Two of these supports carry a gas cylinder above a drone's deck; please design one. Datum: the deck's upper face, midway between two posts, with x across the aircraft.

The cylinder is 164 mm across and its axis lies 129 mm above the deck. Between it and your part come a 3 mm rubber pad and the 1.6 mm skin of a cover. The posts are tapped M4, at x = ±60, and their screws go in from above. A strap 22 mm wide and 1.5 mm thick goes round the cylinder and must be anchored by your part, not by the cover. It drops straight down beside the cylinder. Battery trays begin at x = ±86.9, strap included.

Cylinder and regulator weigh 3.1 kg, shared by two supports, with touchdowns of 2 g. The regulator hangs out behind, so the rear support carries 1.9 kg of it. Some rain runs down the strap. Eighty a year.

The load is small: 1.9 x 9.81 x 2 = 37 N on the rear support, which has the larger share, plus the strap's pull. Shape matters more than strength. The top is a hollow of 86.6 mm radius, which is cylinder, pad and cover skin added up, and its horns rise to 82 mm so that the cylinder can't roll out.

The part is 164 mm wide, as wide as the cylinder, so the strap falls straight down its sides and stays clear of the trays. It then passes under the beam through a tunnel 24 mm wide and 11 mm high, round 12 mm corners that don't cut it. Strap tension thus closes on the beam, and the cover's skin is only squeezed between pad and beam.

The beam is hollowed into windows, with a 2.4 mm frame and five 2.2 mm ribs. The floor is 3 mm thick, and a 9 mm shaft over each screw lets the driver in. Tunnel, windows and shafts cross each other, which suits PA12 powder printing; it is built lying flat, so the ribs lie in the layers.

The part in OpenSCAD (millimetres):

```openscad
// Saddle. Carries the cylinder through the cover onto two deck posts; its strap runs under the beam.

$fn = 96;

CLEAR_M4 = 4.5;  // clearance hole, ISO 273
SEAM_Z = 390;  // the seam of the drone's body shell, above the ground
RIM_R = 50;
SHELL = 2;
BELLY_Z = SEAM_Z - RIM_R;
DOUBLER_T = 2;
FLOOR_Z = BELLY_Z + SHELL + DOUBLER_T;
STRAP_W = 22;
SADDLE_SCREW_X = 60;
SADDLE_W = 30;
SADDLE_H = 82;
SADDLE_BEAM = 14;
SADDLE_FOOT = 3;
SADDLE_CORNER = 12;
POST_H = 60;
DECK_T = 2;
DECK_Z = FLOOR_Z + POST_H + DECK_T;  // its upper face
COVER_WALL = 1.6;
TANK_R = 82;
TANK_Z = 535;
PAD_T = 3;
TROUGH_R = TANK_R + PAD_T;
WINDOW_RIM = 2.4;
RIB_T = 2.2;
DRIVER_R = 4.5;
eps = 0.01;

module beam() {
    corner_z = SADDLE_BEAM + SADDLE_CORNER;
    difference() {
        hull() {
            for (side = [1, -1])
                translate([side * (TANK_R - SADDLE_CORNER), corner_z])
                    circle(SADDLE_CORNER);
            translate([-TANK_R, corner_z])
                square([2 * TANK_R, SADDLE_H - corner_z]);
        }
        translate([0, TANK_Z - DECK_Z])
            circle(TROUGH_R + COVER_WALL, $fn = 360);
    }
}

module windows() {
    difference() {
        offset(delta = -WINDOW_RIM) beam();
        for (x = [-48, -24, 0, 24, 48])
            translate([x, 0])
                square([RIB_T, 4 * SADDLE_H], center = true);
    }
}

// foot with a channel for the strap
module foot() {
    difference() {
        translate([-TANK_R, -SADDLE_W / 2, 0])
            cube([2 * TANK_R, SADDLE_W, SADDLE_BEAM + SADDLE_CORNER]);
        translate([-TANK_R - eps, -(STRAP_W + 2) / 2, SADDLE_FOOT])
            cube([2 * (TANK_R + eps), STRAP_W + 2, SADDLE_H]);
    }
}

difference() {
    union() {
        foot();
        rotate([90, 0, 0])
            linear_extrude(SADDLE_W, center = true) beam();
    }
    rotate([90, 0, 0])
        linear_extrude(SADDLE_W + 2 * eps, center = true) windows();
    for (side = [1, -1])
        translate([side * SADDLE_SCREW_X, 0, 0]) {
            cylinder(h = 4 * SADDLE_FOOT, d = CLEAR_M4, center = true);
            translate([0, 0, SADDLE_BEAM - 1])
                cylinder(h = SADDLE_H, r = DRIVER_R);  // for the driver
        }
}
```
